When a pressure washer's gun shuts, this part must trap 142 bar in the hose, drop-tight, while the pump's side falls to tap pressure. When the gun opens it passes 5.85 L/min of water.

Measure along the axis from the mouth of its brass seat, a 60° cone that narrows from 13 mm to a 9 mm bore. Downstream, a chamber at least 20.5 mm wide runs to 7 mm. A 12 mm guide bore follows and ends at 20 mm in a flat floor with a central 5 mm outlet. A spring, 8 mm outside and 9.5 mm long when fitted, pushes from that floor. One is needed per machine, 3,000 a year.

Metal on metal won't stay drop-tight, and rubber alone would be crushed by the pressure. So the nose carries a 7.5 × 1.5 mm O-ring that seals in the cone, and a narrow metal cone behind it takes the load. With the ring sealing at about 9.9 mm, 142 bar gives 1.1 kN. The metal band, 11.3 to 11.8 mm across, bears on the brass with about 114 MPa.

The body is turned from stainless 303, 11.8 mm across, with 0.1 mm of clearance all round in the guide. It reaches 16 mm behind the datum, so it lifts 4 mm before it meets the floor.

Water can't pass outside the body within the guide, so it goes through the middle: two 3.5 mm side ports lead into a 6 mm bore. At full lift the guide covers the ports' last 0.75 mm, and the water enters at about 6 m/s. The bore widens to 8.5 mm for the last 5.5 mm, to hold the spring.

The part in CadQuery (millimetres):

```python
"""Check valve."""

from math import radians, tan
import cadquery as cq

CAGE_WEB = 11
VALVE_T = 1.5
CHECK_LIFT = 4
CHECK_SEAT_D, CHECK_BORE, CHECK_L = 13, 12, 16
LEAD_ANGLE = 30
CHECK_GROOVE, CHECK_PORT, CHECK_CONE = (7.6, -3.4, -1.5), (3.5, 2), 2 * tan(radians(LEAD_ANGLE))
CHECK = [(7.6, -4.4), (8.8, -3.8), (8.8, CHECK_GROOVE[2]), (CHECK_SEAT_D + CHECK_CONE * CHECK_GROOVE[2], CHECK_GROOVE[2]),
         (CHECK_BORE - 0.2, (CHECK_BORE - 0.2 - CHECK_SEAT_D) / CHECK_CONE), (CHECK_BORE - 0.2, CHECK_L)]
CHECK_SPRING_Z = CHECK_L + CHECK_LIFT - CAGE_WEB + VALVE_T
CHECK_HOLLOW = [(8.5, CHECK_L - CHECK_SPRING_Z), (6, CHECK_L)]

valve = (
    cq.Workplane("XZ")
    .polyline([(0, CHECK[0][1]), *[(d / 2, z) for d, z in CHECK], (0, CHECK[-1][1])])
    .close()
    .revolve(360, (0, 0), (0, 1))
)

groove_d, groove_z0, groove_z1 = CHECK_GROOVE
groove = (
    cq.Workplane("XY", origin=(0, 0, groove_z0))
    .circle(groove_d / 2 + 4)
    .circle(groove_d / 2)
    .extrude(groove_z1 - groove_z0)
)
valve = valve.cut(groove)

(spring_d, spring_depth), (hollow_d, hollow_depth) = CHECK_HOLLOW
valve = valve.faces(">Z").workplane(origin=(0, 0, CHECK_L)).cboreHole(hollow_d, spring_d, spring_depth, hollow_depth)

port = (
    cq.Workplane("YZ", origin=(0, 0, CHECK_PORT[1]))
    .circle(CHECK_PORT[0] / 2)
    .extrude(CHECK_BORE / 2, both=True)
)
valve = valve.cut(port)

result = valve
```
